We need 9,600 guide blocks a year to keep a car lift's platform from rubbing on its posts as it travels 2 m at about 25 mm/s; they steer it but don't carry the car. Each stands on a steel cheek, 32 mm from the post's side wall, and also runs between the post's lip and back wall, 25 and 115 mm behind the post's mouth. The cheek ends at 75 mm and has two M6 threads at 41 and 61 mm on one level line, above and below which 33 mm are free; the posts are painted, and no grease is wanted.

Dry sliding on paint and this number point to an injection moulding in PA6. The block is 86 x 60 x 30.5 mm at its foot, which leaves 1.5 mm to the side wall and 4 mm in all between lip and back wall.

A solid block would sink and warp as it cools, so I core it from the cheek's side with four pockets and keep the outer walls, groove walls and roof at 3 mm. A thinner rib, 1 to 2 mm, parts the pockets at mid-length. All walls have 1 degree of draft.

The screws lie in an 18 mm groove that runs the whole length of the sliding face. Its floor is 4 mm thick, so the heads stay more than 20 mm below the face and can't touch the post, even when it wears. The face's outer edges are rounded to 4 mm to ride over paint runs. The groove's edges, along the face and down both ends of the block, lie across the travel as well and would scrape a run if left sharp. So I round each land beside the groove alike on all sides: 4 mm along the face and 6 mm down the ends. 2 mm would ride over a run too, but would leave nearly 4 mm of plastic over the pockets' edges, where 4 mm keeps it near 3. Each land still has a flat 12.6 mm high to slide on.

The model, in FreeCAD:

```python
"""Slide block. Stands on the cheek at z = 0 and is cored from that side. Its screws lie in a groove in the sliding face.

x = 0 is the block's middle, 71 mm behind the post's mouth, and x points to the post's back wall."""

import math

import FreeCAD as App
import Part
from FreeCAD import Vector

BLOCK_L = 86
BLOCK_H = 60
BLOCK_T = 30.5
BLOCK_WALL = 3
BLOCK_Y = 71
BLOCK_SCREWS, BLOCK_GROOVE, BLOCK_FLOOR = (41, 61), 18, 4

DRAFT = math.tan(math.radians(1))

half_l, half_h = BLOCK_L / 2 - BLOCK_WALL, BLOCK_H / 2 - BLOCK_WALL


def drafted_bar(length, width, height):
    """Bar centred on the origin, with draft on its two ends in x."""
    x, y = length / 2, width / 2
    top_x = x - height * DRAFT
    outline = Part.makePolygon(
        [
            Vector(-x, -y, 0),
            Vector(x, -y, 0),
            Vector(top_x, -y, height),
            Vector(-top_x, -y, height),
            Vector(-x, -y, 0),
        ]
    )
    return Part.Face(outline).extrude(Vector(0, width, 0))


def drafted_block(length, width, height, corner, top):
    """Block centred on the origin, with draft all round, conical corners and a rounded top."""
    x, y = length / 2 - corner, width / 2 - corner
    parts = [
        drafted_bar(width, 2 * x, height).rotated(Vector(), Vector(0, 0, 1), 90)
    ]
    for i, (cx, cy) in enumerate([(x, y), (-x, y), (-x, -y), (x, -y)]):
        cone = Part.makeCone(
            corner, corner - height * DRAFT, height, Vector(), Vector(0, 0, 1), 90
        )
        cone = cone.rotated(Vector(), Vector(0, 0, 1), 90 * i)
        parts.append(cone.translated(Vector(cx, cy, 0)))
    block = drafted_bar(length, 2 * y, height).multiFuse(parts).removeSplitter()
    rim = [e for e in block.Edges if e.BoundBox.ZMin > height - 0.01]
    return block.makeFillet(top, rim)


# The groove lies between two lands, rounded on all sides so that no edge across the travel is sharp
groove_foot = BLOCK_GROOVE / 2 - BLOCK_T * DRAFT
land_y = (BLOCK_H / 2 + groove_foot) / 2
land = drafted_block(BLOCK_L, BLOCK_H / 2 - groove_foot, BLOCK_T, 6, 4)
lands = [land.translated(Vector(0, y, 0)) for y in (-land_y, land_y)]

# The groove's floor joins the lands, from the middle of one to the middle of the other
floor = drafted_bar(BLOCK_L, 2 * land_y, BLOCK_FLOOR)
slide = floor.multiFuse(lands).removeSplitter()

x0, y0 = 0.5, BLOCK_GROOVE / 2 + BLOCK_WALL - 0.5
core = drafted_block(half_l - x0, half_h - y0, BLOCK_T - BLOCK_WALL, 2, 1.2)
cores = [
    core.translated(Vector(i * (x0 + half_l) / 2, j * (y0 + half_h) / 2, 0))
    for i in (-1, 1)
    for j in (-1, 1)
]

screws = [
    Part.makeCylinder(6.6 / 2, BLOCK_T, Vector(y - BLOCK_Y, 0, 0))
    for y in BLOCK_SCREWS
]

result = slide
for tool in cores + screws:
    result = result.cut(tool)

Part.show(result)
```
